- Nozzle that blows oil vapour sideways out of a diffusion pump's jet stack, to drive gas into the backing line.
- Vapour supply: about 190 Pa at 220 °C. The jet enters a pipe that narrows to a 31 mm bore, where it must hold 40 Pa.
- It mounts in a 20 mm hole in an upright aluminium chimney, 121.5 outside and 1.5 thick, pointing straight out.
- The stack is lifted out through a 150 bore, and its foot is 148.4 across. The nozzle must not reach beyond the foot.
- Permanent, vapour-tight joint to the thin chimney.
- 400 a year.

Throat size comes first. With thrust taken as about 1.22 times pressure times throat area, as for a straight bore, the 14 mm bore holds 1.22 × 190 × 154 / 755 = 47 Pa, 7 above the need. A 12 mm bore would hold only 35, 5 short. The figures are estimates to be tested, and so is the supply's pressure with the wider bore, which draws 36% more vapour than a 12 would.

The nozzle stands out 11 mm from the chimney, so its tip is 71.8 from the axis, inside the foot's 74.2.

Behind it a 19.8 spigot, 4 long, fills the hole and centres the nozzle in it. A 24 mm collar laps the hole's edge by 2 mm and gives the weld some metal next to the thin sheet. The round chimney falls away by up to 1.2 mm at the collar's sides, where a flat back would let the nozzle rock and leave the weld a gap to bridge. So the collar reaches 1.2 further back there, and its seat is milled hollow round the spigot, to a radius of 60.75, to sit square on the chimney. The collar's rim runs straight to 1 mm in front of the chimney, as metal for the weld. From there the outside tapers to 17 at the tip, where 1.5 of wall remains.

All but that hollow seat is round about one axis, so it is turned from bar, in aluminium 6061-T6, which welds to the chimney.

The part in build123d (millimetres):

```python
"""Ejector. It points along +z; z = 0 is the chimney's outer surface, 60.75 from the chimney's axis, which runs along x."""

from build123d import *

WELD_PLAY = 0.2
EJECTOR_D, EJECTOR_COLLAR, EJECTOR_TIP, EJECTOR_BORE, EJECTOR_IN, EJECTOR_OUT = 20, 24, 17, 14, 4, 11
EJECTOR_RIM, CHIMNEY_R = 1, 60.75  # the collar's straight rim, and the chimney's outside
UP = (Align.CENTER, Align.CENTER, Align.MIN)
DOWN = (Align.CENTER, Align.CENTER, Align.MAX)

with BuildPart() as ejector:
    with Locations((0, 0, EJECTOR_RIM)):
        Cone(EJECTOR_COLLAR / 2, EJECTOR_TIP / 2, EJECTOR_OUT - EJECTOR_RIM, align=UP)
        Cylinder(EJECTOR_COLLAR / 2, EJECTOR_IN, align=DOWN)
    with Locations((0, 0, -CHIMNEY_R)):  # hollows the seat, before the spigot is added
        Cylinder(CHIMNEY_R, 2 * EJECTOR_COLLAR, rotation=(0, 90, 0), mode=Mode.SUBTRACT)
    with Locations((0, 0, EJECTOR_RIM)):
        Cylinder((EJECTOR_D - WELD_PLAY) / 2, EJECTOR_RIM + EJECTOR_IN, align=DOWN)
    Hole(EJECTOR_BORE / 2)

result = ejector.part
```
